This floor joins a training arm's shoulder to its swivel spindle, and limits the swivel to 60° each way. Datum: swivel axis, z = 0 on the spindle's 40 mm flange; x right, y back.

- Spindle: 20 mm spigot; four M4 on a 30 mm circle at 45°.
- Shoulder cheeks on top, x = ±51 to ±61: M5 from below at (±56, ±20), 4 mm dowels at (±56, ±10).
- Cover: M4 at (±20, ±48).
- Spring legs, 3.8 mm wire, rise 5.2 mm into you: radius 32.0 at 236.5°, 43.4 at 182.9°. Their 4 mm guide pins: radius 27.45 at 146.5°, 38.95 at 272.9°.
- Fixed stop: 12 mm rubber sleeve at (0, −65).
- Four 9 mm bosses pass at (±48.5, ±42) during assembly.
- Room: radius 72, z = 0 to 10.

Loads: 2.1 kN at the stop; at each cheek 1.3 kN up or down, or 1.9 kN fore or aft at z = 46.5. 120 a year, indoors.

Everything here lies in one plane, so a flat plate does it: 8 mm 6061, laser-cut, with the spindle's seat and dowel holes reamed afterwards because a cut edge doesn't locate well enough.

The main bar is 56 mm wide. A cheek's vertical 1.3 kN bends it with 39 Nm beside the lobes: over 597 mm³, 65 MPa. It is worst at the spindle's screws, 45.4 mm inward of the cheek's middle: 59 Nm on the 38 mm of width that their countersinks leave, 405 mm³, makes 146 MPa, against a yield of 276 MPa for 6061-T6. The 1.9 kN twists it with 81 Nm, about 75 MPa in shear.

The ears under the cheeks reach radius 71. Their front flanks run parallel to a line 30° forward of the x axis, set 6 mm off it, so each meets the 12 mm sleeve at exactly 60°. In front of the flanks the bar ends at radius 58.5 and passes the sleeve by 0.5 mm.

Lobes 12 mm wide carry the cover's threads and the outer guide pin, and leave the corners open for the passing bosses. The spring holes are blind, 5.5 mm deep, so that the springs can't walk upward. The holes for the spindle's and the cheeks' screws are countersunk. The cheeks' countersinks reach 5.6 mm from their centres, but the ears' flanks are only 4.7 mm away. With straight flanks alone they would break out by 0.9 mm at the underside, and leave sharp edges that can cut the stop's rubber. So the outline swells to a 12.2 mm round about each of these screws, which keeps 0.5 mm of metal beside the countersink. At 60° the sleeve's centre is 12.5 mm from the nearest screw's, so the round clears the 12 mm sleeve by 0.4 mm and the flank still touches first. Rubber that is squeezed further meets a smooth curve.

The part in build123d (millimetres):

```python
"""Turret floor. Here z counts from the table top, so the spindle's flange, the brief's z = 0, is at FLOOR_Z = 76.5."""

import math
from collections import namedtuple
from build123d import *

SWIVEL = 60  # each way
PITCH = {2: 0.4, 2.5: 0.45, 3: 0.5, 4: 0.7, 5: 0.8, 6: 1, 10: 1.5}  # ISO metric coarse threads
CLEAR = {2: 2.4, 2.5: 2.9, 3: 3.4, 4: 4.5, 5: 5.5, 6: 6.6}  # ISO 273 medium clearance holes
DRILL_POINT = 0.3  # length of a 118 degree point, as a share of the diameter
Bearing = namedtuple("Bearing", "bore outside width")
B6004 = Bearing(20, 42, 12)
DOWEL = (4, 16)
PRESS = 0.02
Coil = namedtuple("Coil", "wire radius turns pitch leg hand preload")
INNER_COIL = Coil(3.8, 31.5, 4.35, 6.9, 13.5, 1, 55)  # 2.45 Nm/rad, against the outer one
OUTER_COIL = Coil(3.8, 43, 3.2, 8.4, 15.1, -1, 55)  # 2.45 Nm/rad
LEG_PLAY = 0.2
LEG_BEND = 1.5
SWIVEL_GUIDE = (4, 30)
STOP_BUMPER = 12
SPINDLE_PCD = 30
FLOOR_Z, FLOOR_T, FLOOR_R, FLOOR_EAR, FLOOR_W, FLOOR_LOBE, FLOOR_ANCHOR = 76.5, 8, 58.5, 71, 56, 12, 5.5
FLOOR_TOP = FLOOR_Z + FLOOR_T
FLOOR_RIM = 12.2  # round of plate about each cheek screw: its countersink of 11.2, and 0.5 of metal all round
CHEEK_X = 51
CHEEK_T = 10
CHEEK_SCREW = 20
CHEEK_DOWEL = 10
COVER_SCREWS = [(x, y) for x in (-20, 20) for y in (-48, 48)]


def polar(radius, degrees):
    return radius * math.cos(math.radians(degrees)), radius * math.sin(math.radians(degrees))


def both(half):
    return -half, half


Drilled = namedtuple("Drilled", "at along d depth tap thread sink ream", defaults=(0, 0, 0, 0))
UP = (0, 0, 1)
DOWN = (0, 0, -1)


def tapped(m, at, along, thread, through=False):
    return Drilled(at, along, round(m - PITCH[m], 2), thread + (0 if through else 3 * PITCH[m]), m, thread)


def sunk(m, at, along, depth):
    """A clearance hole, countersunk for an ISO 10642 head."""
    return Drilled(at, along, CLEAR[m], depth, sink=2.24 * m)


def reamed(d, at, along, depth):
    return Drilled(at, along, round(d - 0.2, 1) if d < 13 else d - 0.5, depth, ream=d)


def drill(holes):
    top = (Align.CENTER, Align.CENTER, Align.MIN)
    for hole in holes:
        with Locations(Plane(hole.at, z_dir=hole.along).location):
            Cylinder((hole.ream or hole.d) / 2, hole.depth, align=top, mode=Mode.SUBTRACT)
            with Locations((0, 0, hole.depth)):
                Cone(hole.d / 2, 0, DRILL_POINT * hole.d, align=top, mode=Mode.SUBTRACT)
            if hole.tap:
                Cylinder(hole.tap / 2, hole.thread, align=top, mode=Mode.SUBTRACT)
            if hole.sink:
                Cone(hole.sink / 2, 0, hole.sink / 2, align=top, mode=Mode.SUBTRACT)


def leg_radius(coil):
    return math.hypot(coil.radius, LEG_BEND * coil.wire)


def leg_lead(coil):
    """Degrees from the end of the coil to its leg."""
    return coil.hand * math.degrees(math.atan2(LEG_BEND * coil.wire, coil.radius))


def leg_span(coil):
    """Degrees from the lower leg to the upper one."""
    return coil.hand * 360 * coil.turns + 2 * leg_lead(coil)


def anchor(coil, degrees, z, along, depth, play=LEG_PLAY):
    """The hole for a leg of a spring about z."""
    return Drilled((*polar(leg_radius(coil), degrees), z), along, round(coil.wire + play, 1), depth)


def guide(coil, pin, degrees):
    """Where a pin touches a coil from inside."""
    return polar(coil.radius - (coil.wire + pin[0]) / 2 - 0.15, degrees)


INNER_ANCHOR, OUTER_ANCHOR = 90, 270  # degrees at which the swivel springs' lower legs stand in the fixed base
INNER_TOP, OUTER_TOP = INNER_ANCHOR + leg_span(INNER_COIL), OUTER_ANCHOR + leg_span(OUTER_COIL)
FLOOR_GUIDES_AT = guide(INNER_COIL, SWIVEL_GUIDE, INNER_TOP - 90), guide(OUTER_COIL, SWIVEL_GUIDE, OUTER_TOP + 90)
SPINDLE_SCREWS = [polar(SPINDLE_PCD / 2, a) for a in (45, 135, 225, 315)]
CHEEK_SCREWS, CHEEK_DOWELS = ([(x, y) for x in both(CHEEK_X + CHEEK_T / 2) for y in both(half)] for half in (CHEEK_SCREW, CHEEK_DOWEL))
FLOOR_HOLES = [
    *[sunk(4, (x, y, FLOOR_TOP), DOWN, FLOOR_T) for x, y in SPINDLE_SCREWS],
    *[sunk(5, (x, y, FLOOR_Z), UP, FLOOR_T) for x, y in CHEEK_SCREWS],
    *[tapped(4, (x, y, FLOOR_TOP), DOWN, FLOOR_T, True) for x, y in COVER_SCREWS],
    *[reamed(DOWEL[0] - PRESS, (x, y, FLOOR_TOP), DOWN, FLOOR_T) for x, y in (*FLOOR_GUIDES_AT, *CHEEK_DOWELS)],
    anchor(INNER_COIL, INNER_TOP, FLOOR_Z, UP, FLOOR_ANCHOR),  # blind, so that the springs cannot walk up
    anchor(OUTER_COIL, OUTER_TOP, FLOOR_Z, UP, FLOOR_ANCHOR),
    reamed(B6004.bore, (0, 0, FLOOR_TOP), DOWN, FLOOR_T),
]


def floor_outline():
    """A bar with an ear under each cheek, whose front flanks meet the swivel's bumper, and lobes for the cover's screws and a guide pin."""
    flank = [(Rot(0, 0, SWIVEL) * Pos(STOP_BUMPER / 2, -r)).position for r in (FLOOR_R / 2, 2 * FLOOR_EAR)]
    with BuildSketch(mode=Mode.PRIVATE) as bar:
        Circle(FLOOR_R)
        Rectangle(2 * FLOOR_EAR, FLOOR_W, mode=Mode.INTERSECT)
    with BuildSketch(mode=Mode.PRIVATE) as outline:
        Polygon(*[(p.X, p.Y) for p in flank], *[(p.X, -p.Y) for p in flank[::-1]], align=None)
        mirror(about=Plane.YZ)
        Circle(FLOOR_EAR, mode=Mode.INTERSECT)
        add(bar.sketch)
        with Locations(*CHEEK_SCREWS):  # or the countersinks would break out of the flanks
            Circle(FLOOR_RIM / 2)
        for x, y in (*COVER_SCREWS, FLOOR_GUIDES_AT[1]):
            SlotCenterPoint((x, y / 2), (x, y), FLOOR_LOBE)
    return outline.sketch


with BuildPart() as floor:
    extrude(floor_outline().moved(Pos(0, 0, FLOOR_Z)), FLOOR_T)
    drill(FLOOR_HOLES)

result = floor.part
```
